A crankshaft runs in two tapered roller bearings, and something must set how tightly they are adjusted. That is this part's job.
- It lies in a 35 mm bore, on the flat back of the upper bearing's outer ring, which reaches from 28 to 35 mm across, less a 0.6 mm chamfer at its outer edge: the flat ends at 33.8 mm.
- A circlip in the same bore stops it from above. The nominal gap between bearing and circlip is 6.25 mm, but it varies from unit to unit and is measured at assembly.
- A 19 mm sleeve spins through the middle and must not touch.
- The bearing pushes up with about 4 kN in an emergency stop. Nothing here turns against the part.
- It must go in and out by hand.
- 4,000 a year, in grease.

The gap varies but the bearing's adjustment may not, so thickness is the size that matters. The ring is made in grades around 6.25 mm, and the fitter picks one after measuring.

It is turned from C45 tube, hardened so that its faces do not bed in, and ground to its grade. Plain flat faces make that grinding simple.

An outside of 34.9 mm slides into the 35 mm bore by hand. The 29 mm hole keeps 5 mm around the spinning sleeve, and the ring still bears on most of the outer ring's back. Between the chamfers the two touch on about 209 mm², so 4 kN gives only 19 MPa. The edges have 0.3 mm chamfers.

The model, in build123d:

```python
"""Preload ring."""

from math import hypot
from build123d import *

PRELOAD_OD, PRELOAD_ID, PRELOAD_T = 34.9, 29, 6.25  # the grade is chosen at assembly


class Radius(float):
    """Marks a corner as rounded; a plain number there is a chamfer."""


PRELOAD_OUTSIDE, PRELOAD_INSIDE = ([(d, 0, 0.3), (d, PRELOAD_T, 0.3)] for d in (PRELOAD_OD, PRELOAD_ID))


def chamfered(corners):
    """The points of a closed outline with its chamfers laid in; rounded corners keep their radius."""
    points = []
    for k, (d, z, *edge) in enumerate(corners):
        if not edge or isinstance(edge[0], Radius):
            points.append((d, z, *edge))
            continue
        for to_d, to_z, *_ in (corners[k - 1], corners[(k + 1) % len(corners)]):
            share = edge[0] / hypot((to_d - d) / 2, to_z - z)
            points.append((d + (to_d - d) * share, z + (to_z - z) * share))
    return points


def half_section(outside, inside=None):
    """The half section of a turned piece, in the XZ plane; solid if it has no inside."""
    inside = inside or [(0, outside[0][1]), (0, outside[-1][1])]
    points = chamfered(outside + inside[::-1])
    face = Face(Wire.make_polygon([(d / 2, 0, z) for d, z, *_ in points]))
    for d, z, radius in (point for point in points if len(point) == 3):
        face = face.fillet_2d(radius, [face.vertices().sort_by_distance((d / 2, 0, z))[0]])
    return face


with BuildPart() as ring:
    revolve(half_section(PRELOAD_OUTSIDE, PRELOAD_INSIDE), Axis.Z)

result = ring.part
```
